On a powered knee's motor side, one piece must hold the rotor's bearing, form the knee's second journal and house a coiled flat cable. Datum: the end ring's face, outward positive.

- End ring: 24 mm bore; three M2 threads on radius 14.6, unevenly spaced at 60, 180 and 290° from the cable's exit, counterclockwise as seen from outside.
- Rotor bearing: outer ring 24 mm, its face at −4.2. The spinning shaft, 11 mm bore and 15 mm outside, reaches −0.7.
- Journal: runs in a 35 mm bush from 0.6 to 5.6, turning 120° under 1.6 kN.
- Sensor shaft: its end, 5 mm with a flat 1.9 mm from the axis that faces 315° by the same count, comes out to 0 and must not turn; an M2 screw holds it from outside.
- Cable: coil 23.6 mm across and 4 mm wide. Its tail, 4 × 1.2 mm, goes inward at radius 12.6 to 13.8.
- A fixed arm passes at 5.9.

Greased inside, dry outside. 200 a year.

The bush sees 1,600 N / (35 × 5 mm) = 9 MPa, which a hard anodised 7075 journal carries at far less weight than steel. The piece is turned, and its slot, holes and key seat are milled.

The journal is turned to 34.94 mm; the coating takes up part of the play. It ends at 5.8 mm, just under the arm. A 24 mm well inside it, with a 1.7 mm floor, takes the coil.

On the inner side a thin rim presses on the bearing's outer ring, and a 9 mm boss holds the flatted sensor shaft with 0.02 mm of play. The recess between them clears the spinning shaft.

At 23.99 mm the rim enters the end ring's 24 mm bore bare, but a 25 µm hard coat would add 0.025 mm to its diameter and make it 0.015 mm too big: the rim and the key seat are masked before anodising. A length of 4.2 mm would only just reach the bearing, whose ring may be 0.12 mm narrow and would then sit loose. The rim is turned 4.4 mm long and faced on assembly to 0.02 to 0.04 mm more than the measured depth, at most 4.2 + 0.12 + 0.04 = 4.36 mm. This lifts the cap by up to 0.04 mm, which the 0.1 mm under the arm allows.

The screws have little room between well and journal. Their counterbores are 4.2 mm, which leaves 0.5 mm inside and 0.8 mm outside. The uneven spacing lets the cap go on one way only, so the 5.4 mm cable slot always meets its exit.

The part in build123d (millimetres):

```python
"""Bearing cap. The journal of the knee's second bearing. It clamps the rotor bearing and holds the coiled flat cable.
The knee axis is y. The end ring's face, the brief's datum, lies at y = -43, and outward is toward -y."""

import math
from build123d import *

END_FACE = -43
LEAD_ANGLE = 45
ROTOR_BEARING = (15, 24, -38.8, -33.8)
BEARING_CAP_SCREW_R = 14.6
BEARING_CAP_SEAT = -46.7
CAP_BOSS_R = 4.5
CAP_SPIGOT_R = 10.6
RIM_STOCK = 0.2  # the rim is faced on assembly to 0.02 to 0.04 more than the bearing's measured depth
BEARING_CAP_BORES = (2.2, 4.2)  # for M2, ISO 273 fine, and the counterbore that the journal has room for
KEY_D = 5
KEY_FLAT = 1.9
KEY_CORNER_R = 1.1
JOURNAL_D = 35
JOURNAL_PLAY = 0.06
CHEEK_Y = (-48.8, -43.6)
COIL_WELL_R = 12
COIL_FLOOR = -44.7
FLEX_W = 4
FLEX_T = 1.2
FLEX_RISER_R = 12.6
CLEAR = {1.6: 1.8, 2: 2.4, 2.5: 2.9, 3: 3.4, 4: 4.5, 5: 5.5}  # ISO 273 medium


def polar(r, angle):
    return r * math.cos(math.radians(angle)), r * math.sin(math.radians(angle))


BEARING_CAP_HOLES = [polar(BEARING_CAP_SCREW_R, LEAD_ANGLE + turn) for turn in (60, 180, 290)]  # uneven, so that the cap fits one way only


def side_plane(y):
    """Across the knee axis, drawn in (x, z); it extrudes toward -y."""
    return Plane.XZ.offset(-y)


def outline(plane, points, grow=0.0):
    """A polygon; a third value rounds its corner."""
    with BuildSketch(plane) as sketch:
        Polygon(*(p[:2] for p in points), align=None)
        for p in points:
            if len(p) > 2:
                fillet(sketch.vertices().sort_by_distance(p[:2])[0], p[2])
        if grow:
            offset(amount=grow)
    return sketch.sketch


def patch(plane, first, second, radius=0.0):
    """A rectangle between two spans."""
    return outline(plane, [(first[a], second[b], radius)[:3 if radius else 2] for a, b in ((0, 0), (1, 0), (1, 1), (0, 1))])


def circles(plane, points, d):
    with BuildSketch(plane) as sketch:
        with Locations(*points):
            Circle(d / 2)
    return sketch.sketch


def chamfered(profile):
    """The corners of a half section, with its chamfers drawn out."""
    points = []
    for before, p, after in zip([profile[-1], *profile], profile, [*profile[1:], profile[0]]):
        here = Vector(p[:2])
        points += [tuple(here + (Vector(q[:2]) - here).normalized() * p[2])[:2] for q in (before, after)] if len(p) > 2 else [p]
    return points


def half_section(profile, plane=Plane.XY):
    """For a revolve about Y; on Plane.XZ, about Z."""
    return outline(plane, chamfered(profile))


def tube_section(inner, outer, start, end, plane=Plane.XY):
    return patch(plane, (inner, outer), (start, end))


def flex_way(y, span, play=0.0, radius=0.0):
    """A strip along the radius on which the leads leave the motor."""
    return patch(side_plane(y) * Rot(0, 0, LEAD_ANGLE), span, (-FLEX_W / 2 - play, FLEX_W / 2 + play), radius)


FLEX_SLOT = ((11, FLEX_RISER_R + FLEX_T + 0.6), 0.7, 1.1)
JOURNAL_R, CAP_PILOT_R = (JOURNAL_D - JOURNAL_PLAY) / 2, ROTOR_BEARING[1] / 2 - 0.005  # the journal is hard anodised; rim and key seat are masked
BEARING_CAP = [(CLEAR[2] / 2, COIL_FLOOR), (COIL_WELL_R, COIL_FLOOR), (COIL_WELL_R, CHEEK_Y[0], 0.3), (JOURNAL_R, CHEEK_Y[0], 0.3), (JOURNAL_R, END_FACE), (CAP_PILOT_R, END_FACE),
               (CAP_PILOT_R, ROTOR_BEARING[2] + RIM_STOCK, 0.3), (CAP_SPIGOT_R, ROTOR_BEARING[2] + RIM_STOCK), (CAP_SPIGOT_R, ROTOR_BEARING[2]), (CLEAR[2] / 2, ROTOR_BEARING[2])]


def shaft_key(y, play=0.0):
    """The flatted end of the long sensor shaft."""
    with BuildSketch(side_plane(y)) as key:
        Circle(KEY_D / 2 + play)
        with Locations((KEY_FLAT + play, 0)):
            Rectangle(KEY_D, 2 * KEY_D, align=(Align.MIN, Align.CENTER), mode=Mode.SUBTRACT)
        fillet([v for v in key.vertices() if abs(v.Y) > 0.5], KEY_CORNER_R + play)
    return key.sketch


with BuildPart() as cap:
    revolve(half_section(BEARING_CAP), Axis.Y)
    revolve(tube_section(CAP_BOSS_R, CAP_SPIGOT_R, END_FACE, ROTOR_BEARING[2]), Axis.Y, mode=Mode.SUBTRACT)
    extrude(shaft_key(ROTOR_BEARING[2], 0.02), ROTOR_BEARING[2] - END_FACE, mode=Mode.SUBTRACT)
    extrude(circles(side_plane(END_FACE), BEARING_CAP_HOLES, BEARING_CAP_BORES[0]), 6, mode=Mode.SUBTRACT)
    extrude(circles(side_plane(BEARING_CAP_SEAT), BEARING_CAP_HOLES, BEARING_CAP_BORES[1]), 3, mode=Mode.SUBTRACT)
    extrude(flex_way(END_FACE + 0.2, *FLEX_SLOT), 7, mode=Mode.SUBTRACT)

result = cap.part
```
